The robot feels the floor through four load cells in each foot. Design the plate between those cells and the rubber sole; left and right feet should share it, so we need 20 a year.

Take the plane of the cells' lower faces as datum. The cells have M3 threads at the corners of a rectangle 58 x 196 mm. A skirt surrounds the plate, 79 x 217 mm inside with corners of 5.2 mm radius, and ends 4.5 mm below the datum. The foot's underside has ribs across it 1 mm above the datum. The plate must touch nothing but the cells, or they read low.

A 3 mm rubber sole is bonded underneath and may have holes. One foot carries up to 510 N, sometimes on a pebble or a cable. Floors are dry and indoors.

All force has to reach the floor through the cells, so clearance matters as much as strength. The outline is 78.2 x 216.2 mm, 0.4 mm inside the skirt all round. A flat plate suits laser cutting; only the four screw holes are drilled, as they are narrower than the plate is thick.

On a flat floor the load runs straight down under each cell and hardly bends the plate. A pebble in the middle is different, and sets the thickness of 8 mm: 510 N there bends the plate 510 × 196³ / (48 × 71,700 × 78.2 × 8³ / 12) = 0.33 mm, which leaves room in the 1 mm gap under the foot's ribs for a pebble near the edge. Its stress is then 12 × 71,700 × 4 × 0.33 / 196² = 30 MPa. 7075 shrugs that off.

The plate has no windows and weighs about 380 g. At 4 mm with two windows of 54 x 75 mm it would be 280 g lighter, but beside the windows only two strips of 12.1 mm would be left: it would land on the ribs at about 60 N in the middle, and most of the 510 N would bypass the cells. Under a window only the rubber would hold a pebble off. Even a solid plate of 4 mm would land at 190 N.

Four 3.4 mm holes take M3 x 12 button screws from below, which reach 4 mm into the cells and whose 1.65 mm heads disappear in holes in the sole. The plate is symmetric end to end and side to side, so it fits both feet.

The plate stands 3.5 mm out of the skirt and lifts the foot 4 mm higher than a 4 mm plate would. The legs' designer is therefore asked to put the foot's pivot 42 mm above the floor instead of 38, and to raise everything above it by the same 4 mm.

The part in build123d (millimetres):

```python
"""Sole plate. z points up from the foot's pivot axis, which lies 42 above the floor; the cells' lower faces, the datum, are at z = -31.
x is measured from the robot's middle, y to the back from the pivot."""

import math
from typing import NamedTuple
from build123d import *

FOOT_PIVOT_Z = 42
R10 = 5.2
CLEARANCE = {2: 2.4, 2.5: 2.9, 3: 3.4, 4: 4.5, 5: 5.5, 6: 6.6}
COUNTERBORE = {2: 4.4, 2.5: 5.5, 3: 6.5, 4: 8, 5: 9.5, 6: 11}
Z = Vector(0, 0, 1)
CUT = Mode.SUBTRACT


def outline(*corners):
    """A closed outline through corners (u, v) or (u, v, radius)."""
    points, bends = [Vector(c[0], c[1]) for c in corners], []
    for k, corner in enumerate(corners):
        here, radius = points[k], corner[2] if len(corner) > 2 else 0
        back, ahead = (points[k - 1] - here).normalized(), (points[(k + 1) % len(points)] - here).normalized()
        half = math.radians(back.get_angle(ahead)) / 2
        leg, rise = radius / math.tan(half), radius / math.sin(half) - radius
        bends.append((here + back * leg, here + (back + ahead).normalized() * rise if radius else None, here + ahead * leg))
    with BuildSketch() as sketch:
        with BuildLine():
            for (start, middle, end), following in zip(bends, bends[1:] + bends[:1]):
                if middle is not None:
                    ThreePointArc(start, middle, end)
                if (following[0] - end).length > 1e-6:
                    Line(end, following[0])
        make_face()
    return sketch.sketch


def rect(u0, u1, v0, v1, radius=0):
    (u0, u1), (v0, v1) = sorted((u0, u1)), sorted((v0, v1))
    return outline((u0, v0, radius), (u1, v0, radius), (u1, v1, radius), (u0, v1, radius))


def extrude_z(sketch, z0, z1, mode=Mode.ADD):
    """The sketch is a plan: (x, y)."""
    extrude(Pos(0, 0, z0) * sketch, z1 - z0, dir=Z, mode=mode)


class Screws(NamedTuple):
    """A set of like screws. Each place lies under a head, with z pointing out of it; grip is what the screw clamps, sink its counterbore."""
    d: float
    length: float
    grip: float
    places: list
    sink: float = 0
    button: bool = False

    def at(self, frame):
        return self._replace(places=[frame * place for place in self.places])


def row(d, length, grip, facing, points, **more):
    return Screws(d, length, grip, [Location(Plane(point, z_dir=facing)) for point in points], **more)


def drill(screws, *corners):
    cutter = revolve(Plane.XZ * outline(*corners), Axis.Z, mode=Mode.PRIVATE)
    add([place * cutter for place in screws.places], mode=CUT)


def clearance_holes(*sets):
    for s in sets:
        r, wide = CLEARANCE[s.d] / 2, COUNTERBORE[s.d] / 2
        head = [(r, 0), (wide, 0), (wide, s.sink), (0, s.sink)] if s.sink else [(r, 0.5), (0, 0.5)]
        drill(s, (0, -s.grip - 0.5), (r, -s.grip - 0.5), *head)


FOOT_X = (66, 150)
FOOT_Y = (-150, 72)
SOLE = 3
LOAD_CELLS = [(x, y) for x in (FOOT_X[0] + 13, FOOT_X[1] - 13) for y in (FOOT_Y[0] + 13, FOOT_Y[1] - 13)]
SOLE_PLATE_Z, SKIRT = (SOLE - FOOT_PIVOT_Z, SOLE - FOOT_PIVOT_Z + 8), 2.5       # the plate touches only the four cells, and is too stiff for a pebble to bend it onto the foot's ribs
SOLE_SCREWS = row(3, 12, 8, -Z, [(x, y, SOLE_PLATE_Z[0]) for x, y in LOAD_CELLS], button=True)


def sole_outline(inset):
    return rect(FOOT_X[0] + inset, FOOT_X[1] - inset, FOOT_Y[0] + inset, FOOT_Y[1] - inset, R10 + SKIRT - inset)


# under the foot
with BuildPart() as piece:
    extrude_z(sole_outline(SKIRT + 0.4), *SOLE_PLATE_Z)
    clearance_holes(SOLE_SCREWS)

result = piece.part
```
